In a dial indicator, a sliding spindle 4.46 mm across has rack teeth on one side, and this pin keeps them facing their pinion. It is fixed in a 1.5 mm hole across the spindle's axis and stands out on the side away from the teeth; nothing may stand out on the toothed side. There it runs in a slot 2.06 mm wide, in a wall lying 4.8 to 6.0 mm from the axis. Further out, 9.4 mm from the axis, it holds the hook of a return spring of 0.32 mm wire, which pulls along the spindle with up to 1.7 N. The case allows it to reach 10.8 mm from the axis. The stroke is 26.2 mm, and 1,500 are made a year.

One stepped pin, 12.2 mm long, does both jobs. Its seat is 1.515 mm across, 0.015 mm tight, and ends 0.43 mm below the spindle's surface on the toothed side. A shoulder to 2 mm stops it on the other side, so its reach doesn't depend on the pressing.

The 2 mm part has 0.06 mm of play in the slot. At 9.4 mm a neck 1.5 mm across and 0.5 mm wide takes the hook. It is only 0.25 mm deep, and relies on the spring staying taut.

The spring bends the seat with 1.7 × (9.4 − 2.23) = 12 N mm, about 35 MPa.

The slot rubs the pin at every stroke, so it is 420 stainless, hardened to 48 HRC and ground. It is turned close to the collet, since it is thin for its length. Both ends have 0.1 mm chamfers.

The model, in CadQuery:

```python
"""Guide pin, along z. The spindle's axis crosses it at z = 1.8, and the teeth are toward -z.

The Y sizes are measured from that axis, positive toward the teeth."""

import cadquery as cq

BUSH_BORE = 4.5
SPINDLE_D = BUSH_BORE - 0.04  # the spindle slides in two bushes, whose bore closes by 0.015 when they are pressed in
PIN_D = 2
PIN_SEAT_D = 1.5
PIN_Y0 = 1.8
PIN_Y1 = -10.4
NECK_D = 1.5
NECK_W = 0.5
SPRING_Y = -9.4


def hook_pin(seat, shoulder, d, hook, length, lead=0.1):
    """A pin that is pressed in from z = 0 up to its shoulder, with a neck for the spring's hook."""
    z0, z1 = hook - NECK_W / 2, hook + NECK_W / 2
    return (
        cq.Workplane("XY")
        .circle(seat / 2)
        .extrude(shoulder)
        .faces(">Z")
        .workplane()
        .circle(d / 2)
        .extrude(z0 - shoulder)
        .faces(">Z")
        .workplane()
        .circle(NECK_D / 2)
        .extrude(z1 - z0)
        .faces(">Z")
        .workplane()
        .circle(d / 2)
        .extrude(length - z1)
        .faces("<Z or >Z")
        .edges()
        .chamfer(lead)
    )


result = hook_pin(PIN_SEAT_D + 0.015, PIN_Y0 + SPINDLE_D / 2, PIN_D, PIN_Y0 - SPRING_Y, PIN_Y0 - PIN_Y1)
```
